In a hard landing, each leg of a 14 kg drone twists its mounting outward with 50 N m. This piece stands on the hub's 1.5 mm lower plate, right above the leg's socket, and passes that moment up to the hub's upper frame, so that the thin plate doesn't take it alone. Measured inward from the point where the leg's axis meets the plate, two M4 screws come down at 9 and 31 mm; they run through the frame, this piece and the plate into the socket. The gap to fill is 39 mm high, and the frame members that rest on top are 7 mm thick. It works outdoors, and 240 are needed a year.

At worst the moment arrives as a push and a pull at the two screws: 50 N m over 22 mm is 2.3 kN. So the piece is two posts, each round one screw, joined at top and bottom. A post is 9 x 9 mm with a 4.5 mm hole, which leaves 65 mm² and 35 MPa. Aluminium 6061 carries that easily.

Between the posts a 12 x 27 mm slot takes out metal that does little. At the foot a toe runs out to 4 mm beyond the leg's axis, because the leg's moment pushes the thin plate up on that side.

It is milled lying flat from 9 mm thickness. Outline and slot come in one set-up, and one finishing pass sets the 39 mm height, which must match across all four or the hub's skins are pulled out of flat. The long screw holes are drilled in a jig.

The model, in CadQuery:

```python
"""Hub spacer. Stands on the lower plate over a leg socket, and passes the leg's moment to both plates."""

import cadquery as cq

CLEAR = {2: 2.4, 2.5: 2.9, 3: 3.4, 4: 4.5, 5: 5.3, 6: 6.6}
LOWER_TOP, UPPER_BOTTOM = -19, 29
LAP_H = 9
LAP_Z = UPPER_BOTTOM - LAP_H
SPACER_W, SPACER_POST, SPACER_TOE, SPACER_WINDOW = 9, 8, 4, (12, 27)
SOCKET_SCREWS = (-9, -31)

outer, inner = SOCKET_SCREWS
height, back, front = LAP_Z - LOWER_TOP, inner - SPACER_POST / 2, outer + SPACER_POST / 2
web = (
    cq.Workplane("YZ")
    .polyline([(back, 0), (SPACER_TOE, 0), (SPACER_TOE, 2), (front, height / 2), (front, height), (back, height)])
    .close()
    .pushPoints([((inner + outer) / 2, height / 2)])
    .slot2D(*SPACER_WINDOW[::-1], angle=90)
    .extrude(SPACER_W / 2, both=True)
    .edges(cq.selectors.NearestToPointSelector((0, front, height / 2)))
    .fillet(20)
    .faces(">Z")
    .workplane(origin=(0, 0, height))
    .pushPoints([(0, y) for y in SOCKET_SCREWS])
    .hole(CLEAR[4])
)

result = web
```
